Along the top of each side wall of a stone polisher runs a beam, 4,284 mm between its end plates, that needs a floor for the open trough in which the bridge's guide rail and toothed rack lie. From the beam's middle, a box tube 70 mm wide with 4 mm walls supports it from below, the trough's sides stand at ±77, and stiffeners 80 mm long join tube and sides every 430 mm from mid-length; the rail, with 26 M8 screws at 160 pitch, is centred at +15, and the rack, held from below by 16 M8 screws at 215 pitch, at -50, both patterns centred lengthwise. Guide blocks 112 mm long press with 6.8 kN each, the rack takes up to 5 kN lengthwise, slurry water must drain without lying on the tube, and 120 are needed a year.

The block load decides the thickness. The rail stands between the tube's walls, 66 mm apart, so 6.8 kN bends the bed with 6,800 x 18 x 48 / 66 = 89 N m. Over 112 mm of 20 mm plate that is 12 MPa, and 20 mm also gives the rail's M8 threads full depth.

The bed is S235 plate, 154 x 4,284 mm, laser-cut. Its holes are drilled and tapped after the beam is welded, so welding can't pull the rows out of line. The rack's holes are 10 mm, which leaves room to set the rack.

Ten notches on each side, 30 deep and 100 long, let the water out. Each is centred 215 mm from the nearest stiffener, and their inner edges are 12 mm outside the tube, so water drops past it. The rack's screws fall 107.5 mm from the middle of both stiffener and notch.

CAD program (CadQuery, mm):

```python
"""Rail bed."""

import cadquery as cq

WALL_L = 4300
WALL_W = 170
RAIL_END_T = 8
RAIL_RUN = WALL_L - 2 * RAIL_END_T
RIB_PITCH = 430
BED_T = 20
TROUGH_SIDE = (8, 60)
TROUGH_DRAIN = (30, 100)
WALL_RAIL_X = 15
WALL_RACK_X = -50
RAIL_PITCH = 160  # every second hole takes a screw, the capped ones are left out
WALL_RAIL_L = 4140
RACK_SCREWS, RACK_HOLE = [(k - 7.5) * RIB_PITCH / 2 for k in range(16)], 10  # ISO 273, coarse


def rail_holes(length):
    count = int(length // RAIL_PITCH) + 1
    return [(k - (count - 1) / 2) * RAIL_PITCH for k in range(count)]


def make_rail_bed():
    wide = WALL_W - 2 * TROUGH_SIDE[0]
    drains = (
        cq.Workplane("XY")
        .rarray(wide, RIB_PITCH, 2, 10)
        .rect(2 * TROUGH_DRAIN[0], TROUGH_DRAIN[1])
        .extrude(BED_T)
        .edges("|Z")
        .fillet(10)
    )
    return (
        cq.Workplane("XY")
        .rect(wide, RAIL_RUN)
        .extrude(BED_T)
        .cut(drains)
        .faces(">Z")
        .workplane(origin=(0, 0, BED_T))
        .pushPoints([(WALL_RAIL_X, y) for y in rail_holes(WALL_RAIL_L)])
        .hole(8)
        .faces(">Z")
        .workplane(origin=(0, 0, BED_T))
        .pushPoints([(WALL_RACK_X, y) for y in RACK_SCREWS])
        .hole(RACK_HOLE)
    )


result = make_rail_bed()
```
